This conductor takes the negative end of a drone's battery from two cells to a screw terminal.

Datum: the corner where the plane of the cell tops meets the plane of the terminal's face; x runs forward over the cells, z up, mm.

- Two cell poles face up at x 21.1 and 43.7. Both are reached through 21.8 mm openings centred 3.9 to one side of the terminal's line. The conductor is welded to them.
- Terminal: M5 screw, 49 below the cell tops, on a 10 mm round post.
- Above the cells there is 1.8 of free height.
- Current: 34 A for minutes, 90 A for seconds.
- It must not corrode in damp air.
- One per pack, 300 a year.

Resistance and weldability pull in opposite directions: a thick strip runs cool, and a thin one welds without heating the cell. Copper 0.4 mm thick and 13 mm wide settles it. Its section is 5.2 mm², so about 100 mm of strip has 0.34 mΩ and loses 0.4 W at 34 A, and under 3 W at 90 A.

The width also covers the centre of both poles, although they lie off the terminal's line. The top leg is 51.7 mm long and reaches 8 mm past the second pole's centre. It takes up 0.4 mm of the free height.

The other leg hangs 54 mm down, with a 5.3 mm hole for the M5 screw at 49 mm. The bend has a 0.8 mm inside radius, twice the thickness, so the copper does not crack.

It is laser-cut flat, bent once and nickel-plated against corrosion.

The model, in CadQuery:

```python
"""Minus strip."""

import cadquery as cq

FIT = 0.1  # glue line round a bought part
BATTERY_ENDS = (26.5, 145)
BATTERY_TOP = 54
CASE_WALL = 1.2
CELL_D = 21.6
CELL_PITCH = 22.6
COLUMNS = 4
ROWS = 3
HOLDER_RIM = 0.9
HOLDER_RIB = 1.8
STRIP_THICK, STRIP_MARGIN, STRIP_BEND, TERMINAL_WIDTH = 0.4, 8, 0.8, 13
TERMINAL_X = 43
TERMINAL_Z = (2, 39)
TERMINAL_HOLE = 5.3

CELL_SEAT = CELL_D + 2 * FIT
HOLDER_SIZE = [(count - 1) * CELL_PITCH + CELL_SEAT + 2 * HOLDER_RIM for count in (COLUMNS, ROWS)]
CELLS_X = BATTERY_ENDS[1] - CASE_WALL - FIT - HOLDER_SIZE[0] / 2
CELL_TOP = BATTERY_TOP - CASE_WALL - HOLDER_RIB
CELL_X = [(k - (COLUMNS - 1) / 2) * CELL_PITCH for k in range(COLUMNS)]
TERMINAL_REACH = CELLS_X + CELL_X[1] + STRIP_MARGIN - TERMINAL_X


def bent_strip(legs, width, thick, hole):
    """One leg lies on z = 0 toward +x, the other hangs behind x = 0 and has a terminal's hole so far down."""
    strip = (
        cq.Workplane("XZ")
        .moveTo(legs[0], 0)
        .lineTo(STRIP_BEND, 0)
        .tangentArcPoint((0, -STRIP_BEND), relative=False)
        .lineTo(0, -legs[1])
        .lineTo(-thick, -legs[1])
        .lineTo(-thick, -STRIP_BEND)
        .tangentArcPoint((STRIP_BEND, thick), relative=False)
        .lineTo(legs[0], thick)
        .close()
        .extrude(width / 2, both=True)
    )
    terminal_hole = cq.Workplane("YZ", origin=(0, 0, -hole)).circle(TERMINAL_HOLE / 2).extrude(-thick)
    return strip.cut(terminal_hole)


MINUS_STRIP = ((TERMINAL_REACH, CELL_TOP - TERMINAL_Z[0] + 5), TERMINAL_WIDTH, STRIP_THICK, CELL_TOP - TERMINAL_Z[0])

result = bent_strip(*MINUS_STRIP)
```
